This die plate pierces 0.5 mm oiled stainless strip, then dimples each hole's rim 190 mm further on. x starts at the upstream joint, y at the strip's centre line. The next plate begins at x = 453. The face lies 45 mm above the backing plate.

Punches of 3.2 mm work in 19 rows 21 mm apart, eight per row at 23.75 mm. Outer rows start at x = 78, alternate rows 11.9 mm later. One hole in eight may be omitted. Dimples: 1.2 mm deep, 6.5 mm across.

Also seated:
- 50 mm guide bushes: (128, 343), (114, -343)
- 22 mm pilot bushes: (89 and 279, ±281)
- 34 mm lifter bushes: (51 and 311, ±310)
- 18 mm lift pins: (24, ±115.5), (268, ±178.5)
- 12 mm punch, its sprung 20 mm head below: (432, 250)
- M16 screws into the shoe under the backing plate: (240, ±135), (24, 0), (82 and 337, 355), (24 and 360, -355)
- 12 mm dowels into the shoe: (191, ±360)

Allow 600 kN. Burr 0.05 mm at most; 150,000 strokes between regrinds. Four a year.

The cutting edges are in the plate itself, because separate buttons would mean well over a hundred more ground pieces and seats. That calls for D2 at 60 HRC. The plate is milled, drilled and threaded soft, then hardened and ground. The lands, the bush seats and the bores for dowels, lift pins and punch are wire cut after that, so warping in the furnace does not shift them.

Of 152 places, 138 are used. The others, or their dimples, would come within 23 mm of a screw or lift pin. That distance leaves 7 mm of steel between a slug relief and a screw's counterbore.

Each hole is 3.3 mm, or 0.05 mm a side, 10% of the strip, to keep the burr low. A straight land of about 2.5 mm leaves depth for regrinding, and below it a 6 mm relief frees the slug. The dimple seats are 90 degree cones, 6.5 mm wide and 1.25 mm deep, under a straight mouth 2 mm deep, with 4 mm drains so that trapped oil cannot hold the strip up. Were the cones to start in the face, grinding off 0.1 mm would leave them 1.15 mm deep and 6.3 mm wide, too small for the dimples. With the mouth, the seats stay 6.5 mm wide and at least 1.25 mm deep until 2 mm are gone, which is twenty regrinds of 0.1 mm and leaves 0.5 mm of land. The mouths are milled to size with a carbide cutter after hardening, so warping does not shift them either.

The strip does not touch the cone, so the mouth's edge sets the dimple's width and the punch its depth. The upper half's designer is asked for dimple punches with 90 degree noses that press the strip's underside 1.2 mm below the face. After each regrind, a shim as thick as the layer ground off goes under the plate. That brings the face back to 45 mm and keeps the dimples at 1.2 mm. The shim is pierced like the plate with its bushes in, because holes as wide as the bushes would leave the pilot and lifter bushes loose under their keeper screws. The bushes stay in for grinding, so that none stands above the face.

The 12 mm punch bore opens into a 20 mm well, 30 mm deep, for head and spring. The well also guides the head, but the wire cannot cut a blind step, so it is drilled undersize and jig ground in line with the bore after hardening.

The model, in FreeCAD:

```python
"""Perforating die.

The tables count x from the middle of the die set's shoe, which puts the upstream joint at x = 208.
The solid's origin is under the plate's middle, 226.5 mm past that joint, with the underside at z = 0.
"""

import math
import FreeCAD as App
import Part
from FreeCAD import Vector


def both(*places):
    """Each place and its twin on the other side of the strip's centre line."""
    return [(x, side * y) for x, y in places for side in (1, -1)]


M = {6: {"pitch": 1}, 10: {"clear": 11}, 16: {"clear": 17.5, "cbore": 26}}
FEED = 190
DIE_T = 45
DIE_W = 760
SPLIT_X = 661  # in one piece with the next plate it would outsize the wire machine, so it is parted behind its last dimple seats
DIE_ENDS = (208, SPLIT_X)
EDGE_Y, SMALL_Y, GUIDE_Y, LIFTER_Y, PILOT_Y = 355, 360, 343, 310, 281  # rows along the edges
INNER_SCREW_Y = 135  # row under the strip
DIE_SCREWS = (both((448, INNER_SCREW_Y))
              + [(232, 0)]
              + [(290, EDGE_Y), (545, EDGE_Y), (232, -EDGE_Y), (568, -EDGE_Y)])
DIE_CBORE, DIE_BEVEL, DIE_GAP = 20, 1.5, 0.4
DIE_X, DIE_L = sum(DIE_ENDS) / 2, DIE_ENDS[1] - DIE_ENDS[0] - DIE_GAP
DOWEL_D = 12
DIE_DOWELS = both((399, SMALL_Y))
JACK_THREAD = 20  # M10 for jack screws and lifting eyes, all round the plate's centre of mass
JACK_HOLES = (both((227, PILOT_Y)) + [(247, SMALL_Y)]
              + both((600, PILOT_Y)))  # this pair hangs the parted plate level
GUIDE_D = 50
GUIDES = [(336, GUIDE_Y), (322, -GUIDE_Y)]
LAND = 3
RELIEF_D = 6
PILOT_X = -843
PILOT_BUSH_D = 22
PILOTS = both(*[(PILOT_X + k * FEED, PILOT_Y) for k in (6, 7)])
DRUM_HOLE_D, DIMPLE_D, DRAIN_D = 3.3, 6.5, 4  # for punches of 3.2
DIMPLE_MOUTH = 2  # straight, so that the seats keep their width when the face is reground
FIELD_X, FIELD_COLUMNS, FIELD_ROWS, ROW_PITCH, FIELD_KEEP_OUT = 286, 8, 19, 21, 23
COLUMN_PITCH = FEED / FIELD_COLUMNS  # the first pitch pierces, the second dimples the rims
LIFTERS = both((259, LIFTER_Y), (519, LIFTER_Y))
LIFT_PINS = both(*[(x, rows * ROW_PITCH) for x, rows in ((232, 5.5), (476, 8.5))])  # between rows of dimples
LIFTER_BUSH_D = 34
LIFT_PIN_D = 18
KEEPER_DEPTH = 6
KEEPER_OFFSET = 5
KEEPER_CBORE = 15
KEEPER_THREAD = 20
KEEPERS = (both(*[(x, y + LIFTER_BUSH_D / 2 + KEEPER_OFFSET) for x, y in LIFTERS[::2]])
           + both(*[(x, y + PILOT_BUSH_D / 2 + KEEPER_OFFSET) for x, y in PILOTS[::2]]))
CAM_X = 640
PUNCH_Y = 250
PUNCH_D = 12
PUNCH_WELL_D = 20
PUNCH_WELL = 30

GRID = [(FIELD_X + (i + j % 2 / 2) * COLUMN_PITCH, (j - FIELD_ROWS // 2) * ROW_PITCH)
        for j in range(FIELD_ROWS) for i in range(FIELD_COLUMNS)]
DRUM_HOLES = [(x, y) for x, y in GRID
              if all(math.dist((x + fed, y), p) > FIELD_KEEP_OUT for fed in (0, FEED) for p in DIE_SCREWS + LIFT_PINS)]
DIMPLES = [(x + FEED, y) for x, y in DRUM_HOLES]


def bore(d, bottom=0, top=DIE_T):
    """A cylinder on the z axis, from bottom to top."""
    return Part.makeCylinder(d / 2, top - bottom, Vector(0, 0, bottom))


def tapped(size, depth, top):
    """A blind thread, drilled three pitches deeper."""
    pitch = M[size]["pitch"]
    end = top - depth
    return [bore(size - pitch, end - 3 * pitch, end), bore(size, end, top - KEEPER_DEPTH)]


def drill(plate, places, *steps):
    """Cuts a hole, made up of coaxial steps, into the plate at each place."""
    tool = steps[0].multiFuse(list(steps[1:])) if len(steps) > 1 else steps[0]
    return plate.cut([tool.translated(Vector(x - DIE_X, y, 0)) for x, y in places])


piece = Part.makeBox(DIE_L, DIE_W, DIE_T, Vector(-DIE_L / 2, -DIE_W / 2, 0))
piece = piece.makeChamfer(DIE_BEVEL, [e for e in piece.Edges if e.CenterOfMass.z > DIE_T - 0.01])

piece = drill(piece, DIE_DOWELS, bore(DOWEL_D))
piece = drill(piece, GUIDES, bore(GUIDE_D))
piece = drill(piece, [(CAM_X, PUNCH_Y)], bore(PUNCH_WELL_D, 0, PUNCH_WELL), bore(PUNCH_D, PUNCH_WELL))
piece = drill(piece, DIE_SCREWS, bore(M[16]["clear"], 0, DIE_T - DIE_CBORE), bore(M[16]["cbore"], DIE_T - DIE_CBORE))
piece = drill(piece, JACK_HOLES, bore(M[10]["clear"], 0, DIE_T - JACK_THREAD), bore(10, DIE_T - JACK_THREAD))
piece = drill(piece, KEEPERS, *tapped(6, KEEPER_THREAD, DIE_T), bore(KEEPER_CBORE, DIE_T - KEEPER_DEPTH))
piece = drill(piece, LIFTERS, bore(LIFTER_BUSH_D))
piece = drill(piece, LIFT_PINS, bore(LIFT_PIN_D))
piece = drill(piece, PILOTS, bore(PILOT_BUSH_D))

# the reliefs end in the drill's point
point = Part.makeCone(RELIEF_D / 2, 0, 0.18 * RELIEF_D, Vector(0, 0, DIE_T - LAND))
piece = drill(piece, DRUM_HOLES, bore(RELIEF_D, 0, DIE_T - LAND), point, bore(DRUM_HOLE_D, DIE_T - 2 * LAND))

# drilled through, to drain the oil
sink = (DIMPLE_D - DRAIN_D) / 2  # 90 degrees
seat_z = DIE_T - DIMPLE_MOUTH - sink
seat = Part.makeCone(DRAIN_D / 2, DIMPLE_D / 2, sink, Vector(0, 0, seat_z))
piece = drill(piece, DIMPLES, bore(DRAIN_D, 0, seat_z), seat, bore(DIMPLE_D, DIE_T - DIMPLE_MOUTH))

result = piece.removeSplitter()
Part.show(result)
```
